Two underwater cameras tilt together on one short shaft. You design what joins them to it; 30 a year.

Datum: on the tilt axis at the drive case's face. x runs along the shaft, y up, z forward.

- Shaft: 12 mm across, ends at x = 15, with a 4 × 4 × 10 mm key on its upper side, centred at x = 8.
- Zoom camera: cylinder 80 mm across along z, axis at x = 56, y = 0, plain from z = −118 to 40.
- Pilot camera: 50 mm across, parallel, axis at x = 10, y = 88, plain from z = −55 to 26.
- End stops: a half-circle slot in the case's face, 20 mm from the axis, 5.5 mm wide and 2.5 mm deep. Your part carries the 5 × 18 mm pin that runs in it, above the shaft.

The drive's clutch slips at 9 N m, so a knock can load the part that far. Sea water; both cameras must come off with hand tools, and neither may be drilled.

The zoom camera's side is only 16 mm from the case, so hub and web must fit in that gap. I mill everything from one block of 6061, anodised; only the square-cornered keyway is broached, through the open bore.

The hub starts 1 mm off the case. It is slit 2 mm wide, and an M5 screw draws it tight on the shaft. The key carries the torque: 9,000 / 6 = 1,500 N on about 11 mm² gives 136 MPa, before the clamp's friction helps.

Each camera lies on a curved horn, 5 mm thick, and steel bands go round camera and horn, so no housing is drilled. The horns are 93 and 61 mm long, room for two 12 mm bands each, spaced apart to keep the camera from rocking.

A 22 mm web joins hub and horns. It stands 0.1 mm back from the cameras, so they touch the horns alone. The stop pin's hole is 15.5 mm deep. Pressed to 0.5 mm from its bottom, the pin stands 3 mm proud and reaches 2 mm into the slot.

The model, in CadQuery:

```python
"""Cradle. Its slit hub is clamped on the tilt shaft, and keyed to it."""

import math
import cadquery as cq

CLEAR = {2.5: 2.9, 3: 3.4, 4: 4.5, 5: 5.5, 6: 6.6, 8: 9}  # ISO 273 medium
SLIT = 2
STOP_R = 20
STOP_SLOT_DEPTH = 2.5
STOP_PIN = (5, 18)
TILT_END_D = 12
HUB_X = 8
HUB_DROP = 19
CRADLE_GAP = 1
KEY_W = 4
KEYWAY_TOP = 7.8
ZOOM_X = 56
ZOOM_D = 80
PILOT_AT = (10, 88, 55)
PILOT_D = 50
HORN_T, ZOOM_HORN, PILOT_HORN, WEB_T, WEB_RELIEF = 5, (100, 160), (258, 322), 22, 0.1
BAND_W = 12
ZOOM_BANDS = (30, -50)
PILOT_BANDS = (18, -30)


def sin(degrees):
    return math.sin(math.radians(degrees))


def cos(degrees):
    return math.cos(math.radians(degrees))


def polar(radius, angle, centre=(0, 0)):
    return centre[0] + radius * cos(angle), centre[1] + radius * sin(angle)


def drilled(d, depth, origin):
    """The room of a blind hole from origin along +X, with the drill's point."""
    return (
        cq.Workplane("XY", origin=origin)
        .polyline([(0, 0), (0, d / 2), (depth, d / 2), (depth + 0.18 * d, 0)])
        .close()
        .revolve(360, (0, 0), (1, 0))
    )


def horn(centre, d, angles, span):
    """The curved seat on which a camera lies, and round which its band clamps are drawn."""
    first, last = angles
    middle = (first + last) / 2
    inner, outer = d / 2, d / 2 + HORN_T
    first_centre, last_centre = (polar((d + HORN_T) / 2, a) for a in angles)
    start, end = span
    return (
        cq.Workplane("XY", origin=(*centre, start))
        .moveTo(*polar(inner, first))
        .threePointArc(polar(inner, middle), polar(inner, last))
        .threePointArc(polar(HORN_T / 2, last + 90, last_centre), polar(outer, last))
        .threePointArc(polar(outer, middle), polar(outer, first))
        .threePointArc(polar(HORN_T / 2, first - 90, first_centre), polar(inner, first))
        .close()
        .extrude(end - start)
    )


CRADLE_SCREW, STOP_PIN_HOLE = (HUB_X, 6 - HUB_DROP, WEB_T / 2), (CRADLE_GAP, STOP_R, 0)
STOP_PIN_DEPTH = STOP_PIN[1] - STOP_SLOT_DEPTH
CAMERA_SEATS = [((ZOOM_X, 0), ZOOM_D, ZOOM_HORN), (PILOT_AT[:2], PILOT_D, PILOT_HORN)]
HORN_SPANS = [(min(bands) - BAND_W / 2 - 0.5, max(bands) + BAND_W / 2 + 0.5) for bands in (ZOOM_BANDS, PILOT_BANDS)]


def cradle_web():
    """Spans from the hub to the ends of both horns. It ends a little inside them, so that the cameras lie on the horns alone."""
    r = HORN_T / 2 - WEB_RELIEF
    zoom_ends, pilot_ends = ([polar((d + HORN_T) / 2, a, centre) for a in angles] for centre, d, angles in CAMERA_SEATS)
    corners = [(CRADLE_GAP + r, r - HUB_DROP), (ZOOM_X / 2, r - HUB_DROP), zoom_ends[0], pilot_ends[1], (CRADLE_GAP + r, pilot_ends[0][1])]
    web = cq.Workplane("XY").polyline(corners).close().offset2D(r, "arc").extrude(WEB_T / 2, both=True)
    for centre, d, _ in CAMERA_SEATS:
        web = web.cut(cq.Workplane("XY").center(*centre).circle(d / 2 + WEB_RELIEF).extrude(WEB_T, both=True))
    return web


cradle = cradle_web()
for seat, span in zip(CAMERA_SEATS, HORN_SPANS):
    cradle = cradle.union(horn(*seat, span))

bore = cq.Workplane("YZ").circle(TILT_END_D / 2).extrude(ZOOM_X / 2)
keyway = cq.Workplane("XY").box(ZOOM_X, KEYWAY_TOP, KEY_W, centered=(True, False, True))
slit = cq.Workplane("XY", origin=(0, -HUB_DROP, 0)).box(ZOOM_X, HUB_DROP, SLIT, centered=(True, False, True))
cradle = cradle.cut(bore).cut(keyway).cut(slit)

screw = cq.Workplane("XY", origin=CRADLE_SCREW)
cradle = cradle.cut(screw.circle(2.5).extrude(-WEB_T))
cradle = cradle.cut(screw.circle(CLEAR[5] / 2).extrude(-WEB_T / 2))
cradle = cradle.cut(drilled(STOP_PIN[0], STOP_PIN_DEPTH, STOP_PIN_HOLE))

result = cradle
```
